The left tilt bearing fixes where the tracker's telescope sits sideways, so its outer ring has to stay on its shoulder. Design the part that keeps it there. Distances run outward from the head's middle. The ring is 47 mm outside and about 40 mm inside, and ends at 60 mm, flush with the steel housing round it. The housing's end face reaches out to 67 mm diameter. Through the middle turns a hub, 31 mm across, against the bearing's inner ring. An encoder carrier with a 52 mm bore covers the housing, and its inner face is at 63.5 mm. A spring normally presses the ring onto its shoulder with 120 N. Size the part for the same force the other way, for when the telescope is knocked. Indoors behind a sealed cover, 0 to 40 °C. Make 500 a year.

A flat ring does this job: it lies on the housing's face and overlaps the bearing's outer ring. It is laser cut from 3 mm stainless 304 sheet, then countersunk.

The space is 3.5 mm deep, so 3 mm of plate leaves 0.5 mm to the encoder carrier. Nothing may stand out of it, which is why the four M3 screws are countersunk. Each would carry 120 / 4 = 30 N, and less than 100 N even if the ring pries on its outer edge, which is little for an M3.

They sit at 28.5 mm radius, midway across the housing's end face, so there is as much steel inside the threads as outside.

The 41 mm bore covers the outer 3 mm of the bearing's ring and stays off its seal. It also leaves 5 mm all round the turning hub. Outside it is 66 mm, just within the housing's face.

The part in OpenSCAD (millimetres):

```openscad
// Bearing retainer. z = 0 is the face that lies on the housing, 60 mm from the head's middle; z points outward.

$fn = 192;

CLEAR = 3.4;  // clearance hole for an M3 screw
RETAINER = [66, 41, 3];  // outside, bore, length
RETAINER_SCREW_R = 28.5;
eps = 0.01;

module circle_of(r, count, start = 0) {
    for (k = [0 : count - 1])
        rotate([0, 0, start + 360 * k / count])
            translate([r, 0, 0])
                children();
}

// Cuts down from z = 0.
module drill(d, depth) {
    translate([0, 0, -depth - eps])
        cylinder(h = depth + 2 * eps, d = d);
}

module countersink(d, depth) {
    drill(CLEAR, depth);
    // 45 degree flank, carried on past the face
    translate([0, 0, -0.62 * d])
        cylinder(h = 0.62 * d + eps, r1 = d / 2, r2 = 1.12 * d + eps);
}

module make_ring(outside, bore, length) {
    difference() {
        cylinder(h = length, d = outside);
        translate([0, 0, -eps])
            cylinder(h = length + 2 * eps, d = bore);
    }
}

module retainer() {
    difference() {
        make_ring(RETAINER[0], RETAINER[1], RETAINER[2]);
        translate([0, 0, RETAINER[2]])
            circle_of(RETAINER_SCREW_R, 4)
                countersink(3, RETAINER[2]);
    }
}

retainer();
```
